This plate meters the suction of a gripper that lifts circuit boards. Datum: its middle, x lengthways.

Above it sit two vacuum bodies, each 172 x 40 mm, centred at y = 44 and -44, each on a 1 mm rubber gasket cut out like its chamber. Each has a chamber 154 x 28 mm, open downward, and four countersunk M3 screws at 80 mm lengthways and 12 mm crossways from its centre.

Below, a self-adhesive foam pad of 172 x 128 mm has 32 cells, each 15 mm in x and 20 in y. They stand in eight columns 20 mm apart, in rows at y = 25 and 49.5 on both sides.

The chambers are at 0.6 bar of vacuum on a tight board; each has an ejector that draws 90 l/min at 0.3 bar. A board may have a 0.8 mm hole under every cell, and some cells may hang over its edge; the others must still hold. The plate comes off for cleaning and moves at 4 g. 60 a year.

Every cell needs its own small hole, so that an open one can't empty the chamber. A 0.8 mm hole in the board leaks through 0.50 mm2. A 1.2 mm restrictor has 1.13 mm2, so the covered cell keeps most of the chamber's vacuum, while an uncovered one passes only what 1.2 mm lets through. With such a hole under all sixteen cells of a chamber, about 84 l/min leak in at 0.3 bar, nearly all that its ejector draws there. A fully drilled board is thus held at about 0.25 bar, not 0.6. That is about 230 N on all 32 cells, while one of 3 kg asks 265 N at 4 g sideways and a friction of 0.5. Such a board misses the 4 g and must be moved at 1 g, which asks 88 N.

The hole must lie under a chamber and over its cell at once. The inner cells span y = 15 to 35 and the chamber begins at 30, so that row goes at 33. The outer row goes at 50.

The plate is 5052 aluminium, 2.28 mm thick, about 135 g. The M3 countersinks go 1.7 mm deep from below, which leaves 0.6 mm under the heads and a flush face for the foam. The foam covers the heads, so it is peeled off before the plate is taken down for cleaning, and a new pad goes on afterwards. The outline is laser-cut; the holes are drilled and the screw holes countersunk. Two bodies share one plate, which gives the foam one level face.

The model, in FreeCAD:

```python
"""Orifice plate. Origin: the middle of its upper face. Comes off for cleaning. A restrictor over each cell passes what a drilled board leaks, and over twice as much if the cell is uncovered."""

import FreeCAD as App
import Part
from FreeCAD import Vector

CLEAR = {3: 3.4, 4: 4.5, 5: 5.5, 6: 6.6, 8: 9, 10: 11, 12: 13.5}  # ISO 273 clearance holes
SUNK = 2.24  # ISO 10642: head over thread
GAUGE_2 = 2.28
MANIFOLD = (172, 40, 46)
MANIFOLD_Y = 44
CUP_PITCH = 20
CUP_COUNT = 8
ORIFICE = 1.2
ORIFICE_ROWS = (33, 50)
FACE_SCREW = (80, 12)
SIDES = (-1, 1)


def grid(xs, ys, z=0):
    return [Vector(x, y, z) for x in xs for y in ys]


def both(half):
    return -half, half


def within(frames, places):
    """Each place in each frame."""
    return [frame + place for frame in frames for place in places]


def hole(d, places, depth):
    """Plain holes, down from each place."""
    return [Part.makeCylinder(d / 2, depth, place - Vector(0, 0, depth)) for place in places]


def countersunk(m, places, depth):
    """Countersunk holes, up from each place."""
    radius, head = CLEAR[m] / 2, SUNK * m / 2
    sink = head - radius  # 90 degree head
    tools = []
    for place in places:
        cone = Part.makeCone(head, radius, sink, place)
        shank = Part.makeCylinder(radius, depth - sink, place + Vector(0, 0, sink))
        tools.append(cone.fuse(shank))
    return tools


def plate(width, height, thick, corner):
    """A flat piece whose outer face lies on z = 0."""
    box = Part.makeBox(width, height, thick, Vector(-width / 2, -height / 2, -thick))
    return box.makeFillet(corner, [e for e in box.Edges if e.BoundBox.ZLength > thick / 2])


def face_screws_under(z=0):
    """Those of one manifold."""
    return grid(both(FACE_SCREW[0]), both(FACE_SCREW[1]), z)


def suction_cups(rows):
    return grid([CUP_PITCH * (k - (CUP_COUNT - 1) / 2) for k in range(CUP_COUNT)], [s * y for s in SIDES for y in rows])


orifices = plate(MANIFOLD[0], 2 * MANIFOLD_Y + MANIFOLD[1], GAUGE_2, 2)
orifices = orifices.cut(hole(ORIFICE, suction_cups(ORIFICE_ROWS), GAUGE_2))
orifices = orifices.cut(countersunk(3, within(grid([0], both(MANIFOLD_Y)), face_screws_under(-GAUGE_2)), GAUGE_2))

result = orifices
Part.show(result)
```
